Both stages of a small planetary gearbox roll in this fixed internal gear: three planets each, with 17 teeth of module 0.5, 20 degrees, profile shift 0.16 and 9.6 mm tip diameter, on axes 7.25 mm from the centre. Measured from the end of the front cover's spigot, the planet rows lie at 5.4 to 10.2 mm and 13.4 to 16.7 mm, and the rear cover's spigot begins at 17.3 mm; both spigots are 34.36 mm across, 1.2 mm long in front and 1.5 mm behind, the covers are 36 mm across, four M3 screws pass on a 29.5 mm circle, and washers of 22 mm must slide through. A stall puts about 7 N m on it and up to 164 N on each mesh; it is greased inside, stands in dry room air outside, and 50,000 are needed yearly.

The planets' orbit fixes the tooth count: 17 + 4 × 7.25 = 46. I turn the ring from 42CrMo4 tube bought at 30 HRC and broach it, so no later hardening distorts the teeth. They run right through, to let the broach pass, and serve both rows.

The tips stand at 22.3 mm, so the 22 mm washers slide in. The roots, at 24.4 mm, clear the planets' tips by 0.15 mm. A cone at the front end leads the planets into mesh.

Each end has a 34.4 mm recess, 0.1 mm shallower than its spigot is long. The screws therefore clamp the broad spigot ends, and the 0.8 mm lips stay unloaded. With an outside of 36 mm, 0.95 mm of steel remains between the tooth roots and the 3.2 mm screw holes. The outside is painted against rust; the fits are masked.

The model, in build123d:

```python
"""Ring gear. z = 0 is the face of its front lip, and z runs to the rear; the front cover's spigot ends at z = 1.1.

Places named *_Z count from the gearbox's mounting face instead.
"""

from math import acos, cos, degrees, pi, radians, sin, tan
from build123d import *

ON_BASE = (Align.CENTER, Align.CENTER, Align.MIN)
M3_CLEAR = 3.2
EDGE = 0.3  # the front bearing's setback in the front cover's pilot
MODULE, PRESSURE_ANGLE, THINNING, TIP_CUT = 0.5, 20, 0.04, 0.03
RING_TEETH = 46
PLANET_SHIFT = 0.16
RING_TIP_D, RING_ROOT_D, RING_LEAD = 22.3, 24.4, 0.6
FIRST_PIN_L = 6
PIN_L = 10
WASHER_T = 0.3
FLOAT = 0.2
CASE_D = 36
FLANGE_L = 8.2
RING_L = 20
PILOT_L = 2
CASE_SCREW_R = 14.75
CASE_SCREW_ANGLE = 45
SEAM = 0.1  # the spigots seat, and the ring's lips stand clear
RECESS_D = 34.4
SPIGOT_L = 1.2
BEARING_W = 5
BEARING_GAP = 1  # between the output shaft's two bearings, in the front cover
COLLAR_L = 0.4
RING_Z = FLANGE_L + SEAM
ADAPTER_Z = FLANGE_L + RING_L
BEARING_Z = [EDGE - PILOT_L, EDGE - PILOT_L + BEARING_W + BEARING_GAP]
COLLAR_Z = BEARING_Z[1] + BEARING_W
OUTPUT_CARRIER_Z = COLLAR_Z + COLLAR_L
FIRST_CARRIER_Z = OUTPUT_CARRIER_Z + PIN_L + FLOAT + WASHER_T
STACK_END_Z = FIRST_CARRIER_Z + FIRST_PIN_L + FLOAT + WASHER_T
REAR_SPIGOT_L = ADAPTER_Z - STACK_END_Z


def polar(r, angle):
    return r * cos(radians(angle)), r * sin(radians(angle))


def flank(teeth, shift, root_d, outer_d, thinning):
    """Radius and half angle of an involute tooth, from its base or root circle to its tip."""
    alpha = radians(PRESSURE_ANGLE)
    base = MODULE * teeth / 2 * cos(alpha)
    half = (pi / 2 + 2 * shift * tan(alpha) - thinning / MODULE) / teeth + tan(alpha) - alpha
    start = max(base, root_d / 2)
    radii = [start + (outer_d / 2 - start) * part for part in (0, 0.2, 0.55, 1)]
    return [(r, degrees(half - tan(acos(base / r)) + acos(base / r))) for r in radii]


def tip_d(teeth, shift):
    return MODULE * (teeth + 2 + 2 * shift) - 2 * TIP_CUT


def gear_section(teeth, shift, root_d=None, outer_d=None, thinning=THINNING):
    outer_d = outer_d or tip_d(teeth, shift)
    root_d = root_d or MODULE * (teeth - 2.5 + 2 * shift)
    side = flank(teeth, shift, root_d, outer_d, thinning)
    (foot_r, foot), (_, land), pitch = side[0], side[-1], 360 / teeth
    with BuildLine() as tooth:
        for hand in (-1, 1):
            Spline([polar(r, hand * half) for r, half in side])
        CenterArc((0, 0), outer_d / 2, -land, 2 * land)
        ThreePointArc(polar(foot_r, foot), polar(root_d / 2, pitch / 2), polar(foot_r, pitch - foot))  # the outline's root, which is the tip of the ring's tooth
    return Face(Wire([place * edge for place in PolarLocations(0, teeth) for edge in tooth.edges()]))


def ring_section():
    """The opening in the ring gear: its gaps are the teeth of this outline."""
    return gear_section(RING_TEETH, PLANET_SHIFT, RING_TIP_D, RING_ROOT_D, -THINNING)


CASE_SCREWS = PolarLocations(CASE_SCREW_R, 4, CASE_SCREW_ANGLE)

length = RING_L - 2 * SEAM
with BuildPart() as ring:
    Cylinder(CASE_D / 2, length, align=ON_BASE)
    Cylinder(RECESS_D / 2, SPIGOT_L - SEAM, align=ON_BASE, mode=Mode.SUBTRACT)
    with Locations((0, 0, STACK_END_Z - RING_Z)):
        Cylinder(RECESS_D / 2, REAR_SPIGOT_L, align=ON_BASE, mode=Mode.SUBTRACT)
    extrude(ring_section(), amount=length, mode=Mode.SUBTRACT)
    with Locations((0, 0, SPIGOT_L - SEAM)):  # leads the planets in
        Cone(RING_TIP_D / 2 + RING_LEAD, RING_TIP_D / 2 - RING_LEAD, 2 * RING_LEAD, align=ON_BASE, mode=Mode.SUBTRACT)
    with Locations(*CASE_SCREWS):
        Hole(M3_CLEAR / 2)

result = ring.part
```
